The nose camera of a toy drone looks out through a clear window whose cut edge is ugly. Design the pale trim ring that hides that edge and gives the craft its "eye".

All heights are from the floor of the round seat in the black camera head. The seat is 13.2 mm across and 1.3 mm deep. A brow above and a lip below it stand up to 1.9 mm. The window lies on the floor: 11 mm square, corners rounded to 3.1 mm, 0.5 mm thick. Behind it the lens, 2.4 mm across, sits 0.25 mm below the floor; keep its view clear to 45° off the axis.

The ring carries no load but the odd knock and a child's fingernail. No gate mark may show. 100,000 a year.

A visible ring in its own colour is best moulded in coloured ABS, which needs no paint that could wear off.

It is 13 mm across, 0.1 mm a side inside the seat. The 10.2 mm bore laps 0.4 mm over the window's flat sides. The window can slide 0.15 mm toward a side in its seat and the ring 0.1 mm the other way, which leaves a lap of 0.15 mm at worst. A 10.8 mm bore would lap 0.1 mm and hide the sides only while both parts are centred: up to 0.15 mm of the cut edge could show. The window's corners reach radius 6.5, so the ring rests on those four and is glued there.

Between the window's flat sides and the seat's wall there is a gap under the ring. The pin gate goes on the underside, and its stub lies in that gap.

At 1.05 mm thick the ring's top is at 1.55 mm. It shows above the seat's edge but stays 0.35 mm below the brow and lip, which take knocks first. Both top edges are bevelled. At that height a 45° ray from the lens's edge is at radius 3, well inside the bore.

CAD program (FreeCAD, mm):

```python
"""Lens ring. Its underside is on z = 0, which is the window's face, 0.5 mm above the seat's floor."""

import FreeCAD as App
import Part
from FreeCAD import Vector

LENS_RING_D = 13
LENS_RING_BORE = 10.2  # hides the window's edge even when both parts sit off centre
LENS_RING_T = 1.05


def turned(*points):
    """A solid of revolution about z through (r, z) corners."""
    corners = [Vector(r, 0, z) for r, z in points]
    profile = Part.Face(Part.makePolygon(corners + corners[:1]))
    return profile.revolve(Vector(0, 0, 0), Vector(0, 0, 1), 360)


ring = turned(
    (LENS_RING_BORE / 2, 0), (LENS_RING_D / 2, 0), (LENS_RING_D / 2, LENS_RING_T - 0.2), (LENS_RING_D / 2 - 0.2, LENS_RING_T),
    (LENS_RING_BORE / 2 + 0.25, LENS_RING_T), (LENS_RING_BORE / 2, LENS_RING_T - 0.25),
)

result = ring
Part.show(result)
```
